This tyre drives a ride-on transplanter along wet, stony furrows, and 300 are needed a year. It sits on a steel ring of 27 mm round tube whose centreline has a radius of 350 mm about the axle. The rolling radius must be 400 mm, because plant spacing is geared to the wheel's turns. A leg plate stands 68 mm inboard of the wheel's middle plane. Its bearing boss, 76 mm across and centred 350 mm above the axle, stands out 16 mm from it toward the wheel. The wheel carries 2.4 kN, doubled over bumps, and passes up to 560 N m before it slips. Hirers drive over stones and stubble far from any workshop.

Grip in mud and no punctures are the main needs, so the tyre is solid natural rubber, moulded and vulcanised round the ring. The rubber reaches 1 mm past the tube's middle and covers just over half of it. Drive torque loads that bond with only 560 N m / 0.35 m = 1.6 kN over about 100,000 mm², or 0.02 MPa.

Twenty-four cross lugs stand 22 mm high. Sunk to that depth, the wheel touches soil over 2 × √(400² − 378²) = 262 mm. With a lug every 105 mm, two or three always bite. Each lug tapers from 19 mm long near its foot to 9 mm at its tip, so mud can leave the gaps. The tyre is 70 mm wide, which leaves 33 mm to the leg plate and 17 mm to its bearing boss, which the lugs pass. Over the tube's crown lie 14.5 mm of rubber.

The part in build123d (millimetres):

```python
"""Rear tyre."""

from functools import cache
from build123d import *

REAR_R = 400
RIM_D = 27
TYRE_W = 70
LUG_H = 22
TYRE_H = 29
REAR_LUGS = 24


def outline(points, r=0):
    """A polygon through (x, y) or (x, y, corner radius)."""
    with BuildSketch() as sketch:
        turn = sum(a[0] * b[1] - b[0] * a[1] for a, b in zip(points, [*points[1:], points[0]]))
        Polygon(*[p[:2] for p in (points if turn > 0 else points[::-1])], align=None)
        for p in points:
            if radius := (p[2] if len(p) > 2 else r):
                fillet(sketch.vertices().sort_by_distance((*p[:2], 0))[0], radius)
    return sketch.sketch


def mirrored(half, axis=0):
    """Corner points, followed by their mirror images with that coordinate turned round."""
    return [*half, *[tuple(-v if k == axis else v for k, v in enumerate(p)) for p in half[::-1] if p[axis]]]


def rim_radius(r):
    return r - LUG_H - TYRE_H + 1


def tyre(r, lugs, with_rim=False):
    """A solid paddy tyre with cross lugs, vulcanised round its tube rim."""
    base = r - LUG_H
    with BuildPart() as part:
        with BuildSketch(Plane.XZ):
            add(outline(mirrored([(base - TYRE_H, 21, 6), (base, TYRE_W / 2 - 5, 9)], 1)))
            with Locations((rim_radius(r), 0)):
                Circle(RIM_D / 2, mode=Mode.ADD if with_rim else Mode.SUBTRACT)
        revolve(axis=Axis.Z)
        with BuildPart(mode=Mode.PRIVATE) as lug:
            for height, long, wide in ((base - 10, 32, 50), (base + 4, 19, TYRE_W), (r, 9, TYRE_W - 10)):
                with BuildSketch(Plane.YZ.offset(height)):
                    Rectangle(long, wide)
            loft(ruled=True)
        with PolarLocations(0, lugs, 180 / lugs):
            add(lug.part)
    return part.part


@cache
def make_rear_tyre():
    return tyre(REAR_R, REAR_LUGS)


result = make_rear_tyre()
```
